A toy robot's head is a thin wooden shell, 1 mm thick and weak at its four bent corners. Design a rib to back it; three alike stand inside, one behind the other, 60,000 a year.

From the head's centre, x sideways and z up: the shell's inner faces are at x = ±25.5 and z = ±21, with 10 mm corner radii. A 3 mm strip lies under the top, z = 18 to 21, and is narrowed to 11 mm over a 3 mm length at each rib. Another, 22 mm wide, lies on the bottom, z = -21 to -18. The neck runs lengthwise through the head near the bottom, up to z = -13.5, and rocks. At the middle rib each ear brings a tab, 8 mm high and 3 mm thick, in to x = ±22.5.

A child who lifts the robot by the cheeks pinches with about 3.5 N.

The rib must follow the shell all round, yet leave the neck free at the bottom. That makes it a horseshoe, laser cut from 3 mm plywood.

Its outline stays 0.1 mm inside the shell, corners included, so it slides in and still backs the bends. The band is 3.2 mm wide. If one rib takes the whole pinch between top and bottom, 3.5 x 39/4 = 34 N mm gives 34/5.1 = 7 MPa.

At the top a notch 10.9 mm wide takes the strip's 11 mm neck and grips it, with chamfers to start it. At the bottom the band is cut away over 22.2 mm, and the two feet stand against the edges of the lower strip, which keeps them from closing.

Each cheek has a 7.9 mm notch for an ear's tab. All three ribs have it, so that one shape serves. Behind every notch the band is thickened inward and keeps its 3.2 mm.

The model, in FreeCAD:

```python
"""Head rib. A horseshoe inside the shell: halved onto the strip under the top, its feet against the edges of the lower strip.

It is drawn flat from the head's centre: its y is the head's z, and its thickness runs along the program's z.
"""

import FreeCAD as App
import Part
from FreeCAD import Vector

PLY = 3  # the sheet is bought sanded to 2.9 to 3.0; slots are this wide, and grip a tab by its cut ends only
GRIP = 0.1  # a tab is this much longer than its slot; the kerf is set on a gauge for each batch
LEAD_IN = 0.5  # chamfer on the two corners at the mouth of the top notch
END_PLAY = 0.1  # between rib and shell, and between each foot and the lower strip
BAR_R = 1.2
HEAD_W = 53
HEAD_H = 44
WRAP_T, WRAP_R = 1, 11  # plywood is bent to 8 thicknesses and R10 at the least, so 3 mm can't take these corners
LINER_NECK = 11
RIB_W = 3.2
EAR_TAB = 8
NECK_PLATE_W = 22


def patch(xs, ys, r=0):
    """A rectangle between two x and two y, as thick as the sheet."""
    w, h = abs(xs[1] - xs[0]), abs(ys[1] - ys[0])
    box = Part.makeBox(w, h, PLY, Vector(min(xs), min(ys), 0))
    if r:
        box = box.makeFillet(r, [e for e in box.Edges if e.BoundBox.ZLength > PLY / 2])
    return box


def about(middle, width):
    return (middle - width / 2, middle + width / 2)


def tight(span):
    """The slot that grips a tab of this span."""
    return about(sum(span) / 2, abs(span[1] - span[0]) - GRIP)


def slack(span):
    """The notch that passes a finger of this span."""
    return (span[0] - END_PLAY, span[1] + END_PLAY)


x, z, r = (size - WRAP_T - END_PLAY for size in (HEAD_W / 2, HEAD_H / 2, WRAP_R))
seat, ear_seat = HEAD_H / 2 - WRAP_T - PLY, HEAD_W / 2 - WRAP_T - PLY
crown, ear = tight(about(0, LINER_NECK)), tight(about(0, EAR_TAB))

part = patch((-x, x), (-z, z), r)
part = part.cut(patch((RIB_W - x, x - RIB_W), (RIB_W - z, z - RIB_W), r - RIB_W))

pads = [patch(about(0, LINER_NECK + 2 * RIB_W), (seat - RIB_W, seat + RIB_W / 2), BAR_R)]
top_notch = Part.makePolygon([
    Vector(crown[0] - LEAD_IN, z, 0),
    Vector(crown[0], z - LEAD_IN, 0),
    Vector(crown[0], seat, 0),
    Vector(crown[1], seat, 0),
    Vector(crown[1], z - LEAD_IN, 0),
    Vector(crown[1] + LEAD_IN, z, 0),
    Vector(crown[0] - LEAD_IN, z, 0),
])
notches = [Part.Face(top_notch).extrude(Vector(0, 0, PLY))]
for s in (-1, 1):
    pads.append(patch((s * (ear_seat - RIB_W), s * (ear_seat + RIB_W / 2)), about(0, EAR_TAB + 2 * RIB_W), BAR_R))
    notches.append(patch((s * ear_seat, s * x), ear))
notches.append(patch(slack(about(0, NECK_PLATE_W)), (-z, RIB_W - z)))

part = part.multiFuse(pads).removeSplitter()
for notch in notches:
    part = part.cut(notch)

result = part.removeSplitter()
Part.show(result)
```
